- Holds an outer bearing for a gear motor's shaft, so that a belt's pull doesn't fall on the gearbox alone.
- Datum: the motor's front face and shaft axis.
- The 8 mm shaft ends at 26 mm. The belt pulls it sideways at 14 mm with about 250 N.
- Bearing 8 x 16 x 5 mm, on the shaft from 21 to 26 mm.
- Four spacers 5 mm across end at 21 mm, on a radius of 14 mm, 90° apart. M3 x 30 screws with 5.5 mm heads pass through them into the motor.
- Motor and bridge shift together to tension the belt.
- Room: radius 17.5 mm; a cover begins at 29 mm, and the screws' heads must stay under it.
- 3,000 a year, indoors, dusty.

The bearing's middle is at 23.5 mm, so it takes 14 / 23.5 = 60% of the belt's pull, about 150 N. That is little for a solid disc of 6061, turned and parted off bar, with the screw holes drilled in a jig.

The disc is 34 mm across and 4 mm thick. It stands on the spacers at 21 mm, so the screws' heads end at 28 mm, 1 mm under the cover. Their holes are 3.4 mm. That lets the bridge centre itself on the bearing before the screws clamp it.

A hub 21 mm across and 6 mm high takes the bearing and leaves room for the heads beside it. The seat is 5.3 mm deep for a 5 mm bearing, so the bridge never presses it endways. A lip with a 13 mm hole closes the outer end and keeps the bearing in.

CAD program (FreeCAD, mm):

```python
"""Bearing bridge. z = 0 is its face on the spacers, 21 mm out from the motor's front face; z points away from the motor."""

import math
import FreeCAD as App
import Part
from FreeCAD import Vector

CLEAR = {2: 2.4, 2.5: 2.9, 3: 3.4, 4: 4.5, 5: 5.5, 6: 6.6, 8: 8.5}
TOOL_ANGLES = (45, 135, 225, 315)
MOTOR_CIRCLE = 14
MOTOR_HOLE = 13
BRIDGE_R = 17
BRIDGE_T = 4
BRIDGE_HUB = (10.5, 6)
AXLE_BEARING_R, AXLE_BEARING_W, END_PLAY = 8, 5, 0.3  # 688


def broken(corners):
    """A closed outline from (r, z) corners; a third number chamfers that corner."""
    points = []
    for k, (r, z, *size) in enumerate(corners):
        for other in (corners[k - 1], corners[(k + 1) % len(corners)]) if size else ():
            share = size[0] / math.dist((r, z), other[:2])
            points.append((r + (other[0] - r) * share, z + (other[1] - z) * share))
        points += [] if size else [(r, z)]
    return points


def half_section(corners):
    points = [Vector(r, 0, z) for r, z in broken(corners)]
    return Part.Face(Part.makePolygon(points + points[:1]))


def around(r, degrees, z=0):
    a = math.radians(degrees)
    return Vector(r * math.cos(a), r * math.sin(a), z)


def bearing_bridge_section():
    (hub, high), lip = BRIDGE_HUB, MOTOR_HOLE / 2
    return [(AXLE_BEARING_R, 0, 0.3), (BRIDGE_R, 0), (BRIDGE_R, BRIDGE_T), (hub, BRIDGE_T), (hub, high, 0.3), (lip, high), (lip, AXLE_BEARING_W + END_PLAY), (AXLE_BEARING_R, AXLE_BEARING_W + END_PLAY)]


bridge = half_section(bearing_bridge_section()).revolve(Vector(0, 0, 0), Vector(0, 0, 1), 360)
bridge = bridge.cut([Part.makeCylinder(CLEAR[3] / 2, BRIDGE_T, around(MOTOR_CIRCLE, a)) for a in TOOL_ANGLES])

result = bridge
Part.show(result)
```
